The scanner is calibrated against a flat plate that lies on the station's deck, and I need something to hold each of its four corners. The plate is 320 x 240 x 12 mm with 3 mm corner radii, has a glass face and weighs 1.1 kg. It must lie in the same place within a millimetre, lift straight out by hand, and have nothing standing above its face. Take the plate's corner as datum: the deck has an M5 thread 9 mm inward from both edges, so it lies under the plate. The deck is level, painted steel, indoors. Apart from the plate's weight there are only light knocks. We use 240 a year.

The thread lies under the plate, so the clip needs a floor that takes a screw head below the glass plate's underside. A 4 mm floor is enough for a countersunk M5 head, set 0.3 mm deep. Plate and floor together are 16 mm. Walls of that height, level with the glass, would leave nothing for the scatter of a powder print, about 0.2 mm, so a wall could stand that much above the face, which you rule out. The walls are therefore 15.5 mm high (CLIP_H), 0.5 mm below the glass, and one that prints 0.2 mm too high still lies 0.3 mm below it.

The clip is 32 mm square, with walls of nearly 7 mm on the two outer sides and the other two open. The plate has 0.3 mm of play at each wall, drops in from above and cannot slide. Between the clips its edges stand free, 4 mm off the deck, for the fingers.

I print it in PA12 powder. The nylon is kind to the glass edge, and 240 small pieces a year do not pay for a mould. The outer top edges have a 1.5 mm chamfer and the outer corners a 6 mm radius.

CAD program (build123d, mm):

```python
"""Target clip. The target's corner is at the origin, and the target lies toward +x and +y."""

from build123d import *

CLEAR = {2: 2.4, 3: 3.4, 4: 4.5, 5: 5.5, 6: 6.6, 8: 9, 10: 11, 12: 12.5, 16: 18}
SUNK_HEAD = 2.24  # ISO 10642: head over thread diameter
SUNK = 0.3  # heads lie this far under the face
CLIP, CLIP_H, CLIP_WALL, CLIP_FLOOR = 32, 15.5, 7, 4  # the walls end 0.5 below the target's face


def section(*points):
    """The half section of a turned piece, from (diameter, z) or (diameter, z, chamfer)."""
    spots, line = [Vector(p[0] / 2, p[1]) for p in points], []
    for k, (point, spot) in enumerate(zip(points, spots)):
        near = (spots[k - 1], spots[(k + 1) % len(spots)])
        line += [spot + (other - spot).normalized() * point[2] for other in near] if len(point) > 2 else [spot]
    with BuildSketch(Plane.XZ) as sketch:
        with BuildLine():
            Polyline(line, close=True)
        make_face()
    return sketch.sketch


def countersunk(places, thread, depth):
    """For an ISO 10642 head that lies a little under the face."""
    clear, mouth = CLEAR[thread], SUNK_HEAD * thread + 2 * SUNK
    with BuildPart(mode=Mode.PRIVATE) as hole:
        revolve(section((0, -depth), (clear, -depth), (clear, (clear - mouth) / 2), (mouth + 1, 0.5), (0, 0.5)), Axis.Z)
    with Locations(*places):
        add(hole.part, rotation=(0, 0, 45), mode=Mode.SUBTRACT)


CLIP_SCREW = CLIP / 2 - CLIP_WALL  # from the target's corner, inward

with BuildPart() as clip:
    with BuildSketch(), Locations((CLIP_SCREW, CLIP_SCREW)):
        RectangleRounded(CLIP, CLIP, 6)
    extrude(amount=CLIP_H)
    chamfer(clip.faces().sort_by(Axis.Z)[-1].edges(), 1.5)
    with Locations((-0.3, -0.3, CLIP_FLOOR)):
        Box(CLIP, CLIP, CLIP_H, align=(Align.MIN,) * 3, mode=Mode.SUBTRACT)
    countersunk([Pos(CLIP_SCREW, CLIP_SCREW, CLIP_FLOOR)], 5, CLIP_FLOOR)

result = clip.part
```
